The forward end of a rescue buoy's underwater motor needs a closed cap that also carries the shaft's front bearing. It faces the incoming sea water. Two motors per buoy, so 2,000 a year.

All in mm, depths measured into the motor from the case's front face:
- The case is 62 across, with a 48 bore. Four M3 threads lie on a 56 circle.
- The 608 bearing, 22 across and 7 wide, lies from 0 to 7. It only steadies the shaft at 8,600 rpm; thrust is taken elsewhere, and its outer ring must be free to slide.
- A wave washer, 21.7 outside and 16.5 inside, presses on that ring from the front. Fitted, it is 0.5 high.
- The shaft ends level with the case's face.
- An O-ring, 45.3 × 1.5, seals in the case's bore. A hole for the motor's leads breaks into that bore from 5.5 on.

The lead hole limits everything here: the O-ring must seal before it. I put the groove from 1.5 to 3.5 mm deep on the spigot, so 2 mm of unbroken bore lie between groove and hole. The spigot is 6 mm long, and its chamfered end only just reaches the hole.

The bearing needs 7 mm, more than the spigot gives, so a 28 mm boss carries the seat 1.5 mm further in. The seat runs 0.5 mm past the case's face, which is exactly the fitted height of the wave washer. The outer ring slides in it and is preloaded. A 16 mm recess beyond keeps the shaft's end and the inner ring from touching, and 2.5 mm of metal still close the front.

I turn it from 6061 bar, so spigot and bearing seat share an axis, and anodise it for sea water. The flange is 4 mm thick.

The part in build123d (millimetres):

```python
"""Front cap. Z points forward, out of the motor; the case's front face lies at z = 142, so a depth d in the motor is z = 142 - d."""

from math import cos, radians, sin
from build123d import *

CASE_D = 62
CASE_TO = 142
FRONT_BORE = 48
SPIGOT = 6
CAP_SCREW_R = 28
CAP_SCREWS = 4
GROOVE = (2, 1.15)
BEARING = (8, 22, 7)
BEARINGS_AT = (68, 135)


def prism(sketch, z0, z1, taper=0):
    """A sketch drawn at z0 and pulled to z1, narrowing by taper degrees on the way."""
    solids = []
    for face in sketch.faces():
        with BuildPart() as pulled:
            extrude(Pos(0, 0, z0) * face, amount=abs(z1 - z0), dir=(0, 0, 1 if z1 > z0 else -1))
            if taper:
                draft([f for f in pulled.faces() if abs(f.normal_at().Z) < 0.5], Plane((0, 0, z0), z_dir=(0, 0, z1 - z0)), taper)
        solids.append(pulled.solid())
    return Part(solids)


def discs(d, places=((0, 0),)):
    with BuildSketch() as outline, Locations(*places):
        Circle(d / 2)
    return outline.sketch


def circle_of(r, count, start=0):
    return [(r * cos(radians(start + 360 * k / count)), r * sin(radians(start + 360 * k / count))) for k in range(count)]


def turned(*profile):
    """A solid of revolution about Z through the points (radius, z)."""
    with BuildPart() as body:
        with BuildSketch(Plane.XZ):
            Polygon(*profile, align=None)
        revolve(axis=Axis.Z)
    return body.part


def pins(d, places, z0, z1, taper=0):
    return prism(discs(d, places), z0, z1, taper)


CAP_HOLES = circle_of(CAP_SCREW_R, CAP_SCREWS, 45)


def spigot_profile(bore, face, way):
    """A cap's spigot with its O-ring groove and lead-in, from the flange outward."""
    r = bore / 2 - 0.025
    return [(radius, face + way * z) for radius, z in ((r, 0), (r, 1.5), (r - GROOVE[1], 1.5), (r - GROOVE[1], 1.5 + GROOVE[0]), (r, 1.5 + GROOVE[0]), (r, SPIGOT - 0.5), (r - 0.5, SPIGOT))]


FRONT_CAP_BOSS, FRONT_CAP_THICK = (14, BEARINGS_AT[1] - 0.5), 4
FRONT_CAP_INSIDE = [(BEARING[1] / 2 + 0.5, FRONT_CAP_BOSS[1]), (BEARING[1] / 2, BEARINGS_AT[1]), (BEARING[1] / 2, CASE_TO + 0.5), (8, CASE_TO + 0.5), (8, CASE_TO + 1.5), (0, CASE_TO + 1.5)]

end = CASE_TO + FRONT_CAP_THICK
with BuildPart() as cap:
    add(turned((0, end), (CASE_D / 2, end), (CASE_D / 2, CASE_TO), *spigot_profile(FRONT_BORE, CASE_TO, -1), (FRONT_CAP_BOSS[0], CASE_TO - SPIGOT), FRONT_CAP_BOSS, *FRONT_CAP_INSIDE))
    add(pins(3.4, CAP_HOLES, CASE_TO, end), mode=Mode.SUBTRACT)

result = cap.part
```
